- Drives a pump impeller under water from a gear in a dry housing.
- All heights from the lower bearing's lower face.
- Bearings of 6 bore: 0 to 5 and 31 to 36.
- Gear: 10.5 to 16.5, bore 6.05, driven by a 2 × 10 pin centred at 11.55.
- Loose bushes round the shaft: 5 to 10.5 and 16.5 to 30.6. Between the bearings, they and the gear's pin hold the shaft along its axis and take the thrust.
- Lip seal for a 6 mm shaft: 38 to 43.
- Impeller hub: 58 to 65, bore 5.06 with a flat 2.13 from the axis; the lowest 0.5 of the bore is round. An M4 washer and lock nut above it take 5.8.
- Torque up to 0.25 N m, 2,400 rpm, about 7.5 N of thrust toward the bearings.
- Chlorinated water from the seal upward.
- 10,000 a year.

Chlorinated water reaches the upper end and a seal lip rubs on it, so the shaft is 316 stainless, turned, and ground where bearings and seal run.

It stays 6 mm from the bottom to 58, which lets bearings, gear and seal slide on from one end. The seal must pass the thread, the flat and the step, and the step's 0.2 mm chamfer leaves an edge 5.6 mm across that can cut the lip. So the seal goes on, greased, over a smooth tapered sleeve that stands on the step, 5.1 mm in the bore and 6 mm outside at its foot, and closed over the thread by a rounded nose that starts 4 mm across, narrower than the lip. At 58 the shaft steps to 5 mm, and the step carries the impeller. A flat 2.1 mm from the axis turns the hub. It stops just short of the step, so the shoulder stays whole.

The top is an M4 thread 7.5 mm long, to 72.2, which lets the lock nut engage fully with 1.4 mm to spare. A 2 mm cross hole at 11.55 takes the gear's pin.

Strength is no issue: 0.25 N m in a 5 mm round is 16 × 250 / (π × 5³) = 10 MPa, and the flat adds little. The lower end has a 0.4 mm chamfer to enter the bearing.

CAD program (CadQuery, mm):

```python
"""Impeller shaft."""

import cadquery as cq

MOUNT_Z = 163
MOUNT_T = 3
PUMP_GEAR_Z = 176.5
IMPELLER_SEAT = 224
IMPELLER_NUT = 231
SHAFT_D = 6
CROSS_PIN = (2, 10)

IMPELLER_SHAFT_Z = MOUNT_Z + MOUNT_T
IMPELLER_FLAT, IMPELLER_BORE, IMPELLER_THREAD = 2.1, 5, 7.5
IMPELLER_STEPS = [z - IMPELLER_SHAFT_Z for z in (IMPELLER_SEAT, IMPELLER_NUT - 0.3, IMPELLER_NUT - 0.3 + IMPELLER_THREAD)]
IMPELLER_PIN = PUMP_GEAR_Z + CROSS_PIN[0] / 2 + 0.05


def cross_hole(z, d):
    return cq.Workplane("YZ", origin=(0, 0, z)).circle(d / 2).extrude(SHAFT_D, both=True)


r, (seat, nut, tip) = SHAFT_D / 2, IMPELLER_STEPS
shaft = (
    cq.Workplane("XZ")
    .polyline([(0, 0), (r - 0.4, 0), (r, 0.4), (r, seat - 0.2), (r - 0.2, seat), (IMPELLER_BORE / 2, seat), (IMPELLER_BORE / 2, nut), (2, nut),
               (2, tip - 0.5), (1.5, tip), (0, tip)])  # M4
    .close()
    .revolve(360, (0, 0), (0, 1))
)
flat = (
    cq.Workplane("XY", origin=(IMPELLER_FLAT, -r, seat + 0.3))
    .box(r - IMPELLER_FLAT, 2 * r, nut - seat - 0.3, centered=False)
)
shaft = shaft.cut(flat).cut(cross_hole(IMPELLER_PIN - IMPELLER_SHAFT_Z, CROSS_PIN[0]))

result = shaft
```
